A toy robot's right ear looks like a knob but must not turn. It also carries the outer end of the shaft on which the eyes turn.

Measured from the outer face of the head's ear collar, inward negative:

- Collar: bore 32.8 mm, outside 36.4 mm, from 0 to -6 mm, in two halves that close round the ear.
- Behind the collar, at the front, the head has a key 2 mm wide. It reaches in to 16.5 mm from the axis and runs from -6 to -8.4 mm.
- Shaft end: round, 4.4 mm across, ending at -7.5 mm. It is pushed in blind at assembly.
- The eye on the shaft ends at -14.1 mm.

A finger's 70 N push on that eye reaches the ear through the shaft. The ear itself may be pulled with 70 N or twisted hard.

Two jobs decide this ear: standing still and bearing the shaft.

A flange of 17.7 mm radius sits behind the 16.4 mm collar bore and holds the ear in. A notch 2.2 mm wide through the flange drops over the head's key, so a twisting hand works against the head and never reaches the shaft.

The hub runs in to -13.6 mm, clear of the eye by 0.5 mm. Its bore is 4.8 mm at the mouth and narrows slightly with draft, which leaves 0.3 to 0.4 mm of play round the 4.4 mm journal over about 6 mm. That is enough to bear a push without binding if ear and head are a little out of line. A 0.5 mm lead-in finds the shaft.

The ear is ABS, with side cores for the groove. A raised round cap, cored out behind to keep its wall even, finishes the face.

The model, in build123d:

```python
"""Plain ear. It is keyed to the head and does not turn. Its hub is the shaft's outer bearing, which carries a push on the right eye."""

import math
from build123d import *

WALL = 2.0
LIMB_WALL = 1.8
DRAFT = 0.7
PIN_DRAFT = 0.55
PLAY = 0.15  # on the radius of a journal
LEAD_IN = 0.5
COLLAR_END = 44.5
COLLAR_BORE = 16.4
COLLAR_INSIDE = 38.5
EAR_R, EAR_RIM, EAR_H, EAR_GAP = 18, 6, 11, 0.3
EAR_FLANGE_R, EAR_HUB_D, EAR_KEY_W = 17.7, 9, 2
EAR_CAP_R, EAR_CAP_H = 10.5, 13.2
DRUM_FROM = 8.4
DRUM_W = 22
EAR_JOURNAL_R = 2.2
EAR_JOURNAL_PLAY = 0.2
EAR_FLANGE_TOP = COLLAR_INSIDE - COLLAR_END - 0.45
EAR_HUB_END = DRUM_FROM + DRUM_W - COLLAR_END + 0.5


def tan(degrees):
    return math.tan(math.radians(degrees))


def rect(x0, x1, y0, y1, r=0):
    return (x0, y0, r), (x1, y0, r), (x1, y1, r), (x0, y1, r)


def turns(points):
    """Each corner (x, y, radius) of an outline, with the ways to its neighbours."""
    spots = [Vector(*p[:2]) for p in points]
    for k, p in enumerate(points):
        yield spots[k], (spots[k - 1] - spots[k]).normalized(), (spots[(k + 1) % len(spots)] - spots[k]).normalized(), p[2] if len(p) > 2 else 0


def inset(points, by):
    """The outline drawn in all round."""
    hand = math.copysign(1, sum(a[0] * b[1] - a[1] * b[0] for a, b in zip(points, (*points[1:], points[0]))))
    out = []
    for spot, back, on, r in turns(points):
        a, b = Vector(back.Y, -back.X) * hand, Vector(-on.Y, on.X) * hand
        moved = spot + (a + b) * (by / (1 + a.dot(b)))
        out.append((moved.X, moved.Y, r and max(r - by * math.copysign(1, on.cross(back).Z * hand), 0.2)))
    return out


def outline(points, z=0):
    """A closed wire through corners (x, y) or (x, y, radius)."""
    ends, edges = [], []
    for spot, back, on, r in turns(points):
        spot, half = spot + Vector(0, 0, z), math.radians(back.get_angle(on)) / 2
        a, b = (spot + way * (r / math.tan(half)) for way in (back, on))
        ends.append((a, b, r and Edge.make_three_point_arc(a, spot + (back + on).normalized() * (r / math.sin(half) - r), b)))
    for (_, b, arc), (a, _, _) in zip(ends, (*ends[1:], ends[0])):
        edges += [arc, Edge.make_line(b, a)] if arc else [Edge.make_line(b, a)]
    return Wire(edges)


def prism(points, z0, z1, draft=DRAFT):
    """The outline at z0, narrowing by its draft toward z1 (widening, if that is negative)."""
    if not draft:
        return Solid.extrude(Face(outline(points, z0)), (0, 0, z1 - z0))
    return Solid.make_loft([outline(points, z0), outline(inset(points, abs(z1 - z0) * tan(draft)), z1)], ruled=True)


def turned(profile):
    """A body of revolution about Z from corners (radius, z) or (radius, z, corner radius)."""
    return Solid.revolve(Plane.XZ * Face(outline(profile)), 360, Axis.Z)


def peg(at, d, z0, z1, draft=DRAFT):
    """A round peg, d across at z0."""
    return Pos(*at[:2]) * turned(((0, z0), (d / 2, z0), (d / 2 - abs(z1 - z0) * tan(draft), z1), (0, z1)))


def ear_blank():
    """The knob with its neck, flange and hub; Z = 0 is the end of the head's collar."""
    neck, foot = COLLAR_BORE - PLAY, EAR_FLANGE_TOP - LIMB_WALL
    with BuildPart() as ear:
        add(turned(((0, EAR_HUB_END), (EAR_HUB_D / 2, EAR_HUB_END), (EAR_HUB_D / 2 + 0.3, EAR_H - WALL, 0.5), (10, EAR_H - WALL - 0.6, 8), (neck - 1.9, EAR_RIM - 1, 2), (neck - 1.6, foot),
                    (EAR_FLANGE_R, foot), (EAR_FLANGE_R, EAR_FLANGE_TOP - LEAD_IN), (EAR_FLANGE_R - LEAD_IN, EAR_FLANGE_TOP), (neck, EAR_FLANGE_TOP), (neck, EAR_GAP), (EAR_R, EAR_GAP),
                    (EAR_R - 0.2, EAR_RIM + 0.8, 3), (10.5, EAR_H - 0.3, 12), (0, EAR_H))))
    return ear.part


ceiling, hub, bore = EAR_CAP_H - 2.6, EAR_HUB_D / 2 + 0.35, 2 * (EAR_JOURNAL_R + EAR_JOURNAL_PLAY)
with BuildPart() as ear:
    add(ear_blank())
    add(turned(((0, EAR_H - 1.5), (EAR_CAP_R, EAR_H - 1.5), (EAR_CAP_R - 0.5, EAR_CAP_H - 1.3, 1), (6.8, EAR_CAP_H - 0.8), (6.2, EAR_CAP_H - 0.2, 1), (0, EAR_CAP_H))))
    # Core of the cap, the hub's bore with its lead-in, and the notch for the key
    add(turned(((hub, EAR_RIM), (EAR_CAP_R - 1.8, EAR_RIM), (EAR_CAP_R - 2, ceiling - 0.4, 0.5), (hub + 0.2, ceiling, 0.5))), mode=Mode.SUBTRACT)
    add([peg((0, 0), bore, EAR_HUB_END, ceiling + 0.5, PIN_DRAFT), peg((0, 0), bore + 2 * LEAD_IN, EAR_HUB_END, EAR_HUB_END + 2 * LEAD_IN, 45)], mode=Mode.SUBTRACT)
    add(prism(rect(COLLAR_BORE - PLAY + 0.02, EAR_R + 1, -EAR_KEY_W / 2 - 0.1, EAR_KEY_W / 2 + 0.1), EAR_FLANGE_TOP - WALL, EAR_FLANGE_TOP + 0.1, 0), mode=Mode.SUBTRACT)

result = ear.part
```
